Joins two mains contact blades to a relay's armature, insulated, and drives an indicator flag. 2,000,000 a year.
- Datum: armature's front face x = 0, mid-plane y = 0, hinge z = 0; pole side positive x.
- Armature: 1.2 thick plus 0.05 foil; holes 1.8 at y = ±2.6, z = −4.8; tongue 7.8 wide to z = −14, widening from z = −6.7 to 15 at z = −3.9; tail 4 wide from z = 1.5 to 5.5. Yoke ears stand 0.3 forward beyond y = ±6.2 at the hinge. A spring hook needs |y| < 1.5 above z = 2.
- Blades: 0.25 thick at x = −2.15; 2.4 wide at y = ±6.6, stepping to 1.9 at y = ±5.3 between z = −6.6 and −4.1. Free below z = −7.6; solder eyes at z = 2.4.
- Leads: 1.15 diameter, rising rearward at 40° from the eyes; joints mustn't flex.
- Flag: arms 15.8 over, pins 0.9 diameter outward to y = ±8.6, at x = −2.9, z = −10.9.
- Swing 3.5°, 0.25 N per blade at z = −18.3.
- About 4 mm of air, blades to iron.
- Cover: y = ±9.2.

Both blades must stay fixed and insulated, so I mould the carrier round them in glass-filled PBT. The step in each blade keys it against pulling out. Below z = −7.6 the plastic opens, and the blades can bend.

Two 1.6 mm studs pass through armature and foil and are heat-staked to 2.4 mm heads. The straight distance from blade to iron is short, so walls lengthen it. A 0.8 mm shroud follows the tongue at 0.2 clearance and reaches 0.5 mm past the armature's rear face, and two forks stand between the solder tabs and the armature's tail.

Each fork also holds a lead. Its slot is 0.95 mm wide, squeezes the insulation by 0.2, and rises at 40° in line with the eye, so the joint moves with the carrier. A lead-in opens it at the top.

The side cheeks are 0.8 mm thick and carry 1.0 mm holes for the flag's pins, with ramps that guide the pins in from the front. Small pockets clear the yoke's ears.

The model, in build123d:

```python
"""Carrier, upright as when the armature is pulled in.

The origin is the relay's, not the brief's datum: the armature's front face is at x = -5.2 and the hinge at z = 34.1.
"""

from math import cos, radians, sin, tan
from build123d import *

PIN_T = 0.5
POLE_Y = 13.2 / 2
NC_X = -9.7
TAB_Y, TAB_W, WIRE_HOLE = 5.3, 1.9, 1.0  # the blades' tabs stand inboard, about 4 mm from the iron through air, round the plastic
FLEX_D = 1.15
WIDTH = 21
PLAY, CLOSE = 0.1, 0.05  # a side; the flag's bearings are close
CORE_Z = 24.0
HINGE_X = -4.0
SHIM = 0.05  # residual gap: the armature lets go at 4 V or more
YOKE_T = 1.2
YOKE_TOP = 34.1
HINGE_W = 12.4
HOOK_Z = 37.6
STROKE = 3.5
PIVOT = (HINGE_X, 0, YOKE_TOP)
REST = Pos(PIVOT) * Rot(0, STROKE, 0) * Pos(PIVOT).inverse()
ARMATURE_T, ARMATURE_W, TONGUE_W = 1.2, 15.0, 7.8
STUD_Y, STUD_Z, STUD_D = 2.6, 29.3, 1.6
CARRIER_W, CARRIER_FRONT, CARRIER_BACK, CARRIER_WALL = 17.6, -9.2, HINGE_X - ARMATURE_T, 0.8
CARRIER_Z = (20.0, 22.0, 31.0, 37.2)  # skirt, cheeks, block, neck
SHELF_Z = 35.2  # the blades' tabs stand free above this
FORK_Y, FORK_SILL, FORK_TOP = (1.5, 7.6), 37.7, 39.2  # grips the lead, and screens its tab from the armature's tail
FORK_GAP, FORK_MOUTH, FORK_BACK, FORK_BOSS = FLEX_D - 0.2, 0.3, CARRIER_BACK + 0.5, 2.6  # its slot, lead-in, and the boss that lengthens the grip
CLAMP_Z = 26.5  # the blades are free below this
SHROUD_GAP, SHROUD_H, SHROUD_W, SHROUD_TOP = 0.2, 1.7, 13.2, 28.9  # wall round the armature's tongue
WINDOW_Y = TONGUE_W / 2 + SHROUD_GAP + CARRIER_WALL
CONTACT_Z = 16.0
CONTACT_H = 0.7
CONTACT_SHANK = 1.2
BLADE_T, BLADE_W, BLADE_X, BLADE_TOP = 0.25, 2.4, -7.35, 37.4
JOGGLE = 12
JOGGLE_R = 1.0
JOGGLE_Z = 25.8
BLADE_EYE_Z, FLEX_RISE = BLADE_TOP - 0.9, radians(40)  # each lead rises straight from its tab's eye through the fork
FLEX_PLANE = Plane((BLADE_X, 0, BLADE_EYE_Z), x_dir=(0, 1, 0), z_dir=(cos(FLEX_RISE), 0, sin(FLEX_RISE)))
KEY_Z = (27.5, 30.0)  # the step to the tab keys the blade in the carrier
BLADE_TIP = (REST.inverse() * Pos(NC_X + (PIN_T + BLADE_T) / 2 + 2 * CONTACT_H, 0, CONTACT_Z)).position
DRIVE_AT = (-8.1, 0, 23.2)
DRIVE_D = 0.9
RAMP = (0.45, 0.2)
SIDES = (-1, 1)
UP = (Align.CENTER, Align.CENTER, Align.MIN)


def flipped(corners):
    return [(-x, y, r) for x, y, r in reversed(corners)]


def both_sides(half):
    """A symmetric outline from its right half; corners are (x, y, radius)."""
    return [*half, *flipped(half)]


def rounded(corners):
    with BuildSketch() as sketch:
        Polygon(*[c[:2] for c in corners], align=None)
        for x, y, r in corners:
            if r:
                fillet(sketch.vertices().sort_by_distance((x, y, 0))[0], r)
    return sketch.sketch


def span(x, y, z, mode=Mode.ADD):
    """Adds or cuts a block between pairs of limits."""
    return add(Solid.make_box(*[abs(b - a) for a, b in (x, y, z)], Plane((min(x), min(y), min(z)))), mode=mode)


def pierced(corners, holes):
    """A blank with round holes (x, y, diameter)."""
    with BuildSketch() as sketch:
        add(rounded(corners))
        for x, y, d in holes:
            with Locations((x, y)):
                Circle(d / 2, mode=Mode.SUBTRACT)
    return sketch.sketch


NOTCH_Y, NOTCH_Z = HINGE_W / 2 - 0.15, (YOKE_TOP - YOKE_T - 0.3, YOKE_TOP + 0.02)
TONGUE_END = (TONGUE_W / 2, CORE_Z - TONGUE_W / 2, TONGUE_W / 2 - PLAY)
ARMATURE_HALF = [TONGUE_END, (TONGUE_W / 2, CLAMP_Z + 0.9, 1.2), (ARMATURE_W / 2, CLAMP_Z + 3.7, 1), (ARMATURE_W / 2, NOTCH_Z[0], 0.4), (NOTCH_Y, NOTCH_Z[0], 0), (NOTCH_Y, NOTCH_Z[1], 0),
                 (ARMATURE_W / 2, NOTCH_Z[1], 0.4), (ARMATURE_W / 2, YOKE_TOP + 1.5, 0.6), (2, YOKE_TOP + 1.5, 0.6), (2, HOOK_Z + 2, 1)]
JOGGLE_END = JOGGLE_Z - (BLADE_TIP.X - BLADE_X) / tan(radians(JOGGLE))
BLADE_END = BLADE_TIP.Z - 1.5
BLADE_LINE = [(BLADE_X, BLADE_TOP), (BLADE_X, JOGGLE_Z), (BLADE_TIP.X, JOGGLE_END), (BLADE_TIP.X, BLADE_END)]


def blade_outline(side):
    """Its two edges as (y, z) from tip to tab, the -y edge first, and its holes."""
    edges = [[(side * (POLE_Y + e * BLADE_W / 2), z, r) for z, r in ((BLADE_END, 0.8), (step, 0.2))] +
             [(side * (TAB_Y + e * TAB_W / 2), z, r) for z, r in ((step, 0.2), (BLADE_TOP, 0.8))] for e, step in zip(SIDES, KEY_Z)]
    return *edges[::side], [(side * POLE_Y, BLADE_TIP.Z, CONTACT_SHANK + PLAY), (side * TAB_Y, BLADE_EYE_Z, WIRE_HOLE)]


def make_blade(side):
    low, high, holes = blade_outline(side)
    with BuildPart() as blade:
        with BuildSketch(Plane.XZ):
            with BuildLine():
                FilletPolyline(*BLADE_LINE, radius=JOGGLE_R + BLADE_T / 2)
            trace(line_width=BLADE_T)
        extrude(amount=WIDTH / 2, both=True)
        with BuildSketch(Plane.YZ):
            add(pierced([*high, *reversed(low)], holes))
        extrude(amount=CARRIER_FRONT, mode=Mode.INTERSECT)
    return blade.part


staked = True

skirt, cheek, block, neck = CARRIER_Z
back, web, face = CARRIER_BACK, CARRIER_BACK - 1, BLADE_X + BLADE_T / 2
inner, grip = CARRIER_W / 2 - CARRIER_WALL, ARMATURE_T + SHIM
head_d, head_h = 1.5 * STUD_D, 0.5
drive_x, _, drive_z = DRIVE_AT
with BuildPart() as carrier:
    with BuildSketch(Plane.XZ):
        Polygon((back, skirt), (back, neck), (web, neck), (web, neck - 0.8), (face, SHELF_Z), (face, block),
                (CARRIER_FRONT, block), (CARRIER_FRONT, cheek), (web, cheek), (web, skirt), align=None)
    extrude(amount=CARRIER_W / 2, both=True)
    with BuildSketch(Plane.YZ.offset(web)):  # room for the blades to bend, room behind their tabs, and coring
        with Locations((0, (skirt + CLAMP_Z) / 2)):
            Rectangle(2 * inner, CLAMP_Z - skirt)
        with Locations((0, (SHELF_Z + neck) / 2)):
            Rectangle(2 * FORK_Y[1], neck - SHELF_Z)
        with Locations((0, CLAMP_Z)):
            Rectangle(2 * (TAB_Y - TAB_W / 2 - CARRIER_WALL), 2 * (neck - skirt))
    extrude(amount=CARRIER_FRONT - web, mode=Mode.SUBTRACT)
    span((web, back), (-FORK_Y[0], FORK_Y[0]), (YOKE_TOP + 2, neck), Mode.SUBTRACT)  # clears the spring's hook
    for s in SIDES:  # windows behind the blades, pockets over the yoke's ears, and forks
        span((web, back), (s * WINDOW_Y, s * inner), (skirt, CLAMP_Z), Mode.SUBTRACT)
        span((back - 0.8, back), (s * (NOTCH_Y - 0.2), s * CARRIER_W), (NOTCH_Z[0] - 0.5, YOKE_TOP + 0.5), Mode.SUBTRACT)
        span((web, back), [s * y for y in FORK_Y], (neck, FORK_TOP))
        span((back, FORK_BACK), (s * TAB_Y - FORK_BOSS / 2, s * TAB_Y + FORK_BOSS / 2), (BLADE_EYE_Z, FORK_TOP))
    with BuildSketch(FLEX_PLANE):  # slanted slots that bed the leads and grip their insulation
        with Locations(*[(s * TAB_Y, -FLEX_D / 2) for s in SIDES]):
            SlotOverall(5, FORK_GAP, rotation=90, align=(Align.MIN, Align.CENTER))
    extrude(amount=5, mode=Mode.SUBTRACT)
    with BuildSketch(Plane.YZ.offset(web)):  # their lead-ins, and level sills, so that the leads bend over no sharp edge
        with Locations(*[(s * TAB_Y, FORK_TOP) for s in SIDES]):
            RegularPolygon(FORK_GAP / 2 + FORK_MOUTH, 4)
            SlotOverall(2 * (FORK_TOP - FORK_SILL), FORK_GAP, rotation=90)
    extrude(amount=FORK_BACK - web, mode=Mode.SUBTRACT)
    for reach, start, end, mode in (SHROUD_GAP + CARRIER_WALL, web, back + SHROUD_H, Mode.ADD), (SHROUD_GAP, back, back + SHROUD_H, Mode.SUBTRACT):
        with BuildSketch(Plane.YZ.offset(start)):  # the shroud lengthens the way through air from blades to armature to over 4 mm
            offset(rounded(both_sides([*ARMATURE_HALF[:3], (ARMATURE_W / 2, block, 0)])), reach)
            Rectangle(SHROUD_W, 2 * SHROUD_TOP, mode=Mode.INTERSECT)
        extrude(amount=end - start, mode=mode)
    with Locations(Pos(DRIVE_AT) * Rot(90, 0, 0)):
        Cylinder(DRIVE_D / 2 + CLOSE, CARRIER_W, mode=Mode.SUBTRACT)
    with BuildSketch(Plane.XY.offset(drive_z)):  # ramps that lead the flag's pins to their bearings
        add(rounded([(drive_x, 0, 0), (drive_x, inner + RAMP[1], 0), (drive_x - DRIVE_D / 2, inner + RAMP[1], 0), (CARRIER_FRONT, inner + RAMP[0], 0), (CARRIER_FRONT, 0, 0)]))
        mirror(about=Plane.XZ)
    extrude(amount=DRIVE_D / 2 + PLAY, both=True, mode=Mode.SUBTRACT)
    with Locations(*[Pos(back, s * STUD_Y, STUD_Z) * Rot(0, 90, 0) for s in SIDES]):  # heat-staked studs
        Cylinder(STUD_D / 2, grip + (0 if staked else head_h * (head_d / STUD_D) ** 2), align=UP)
        if staked:
            with Locations((0, 0, grip)):
                Cylinder(head_d / 2, head_h, align=UP)
    for s in SIDES:
        add(make_blade(s), mode=Mode.SUBTRACT)

result = carrier.part
```
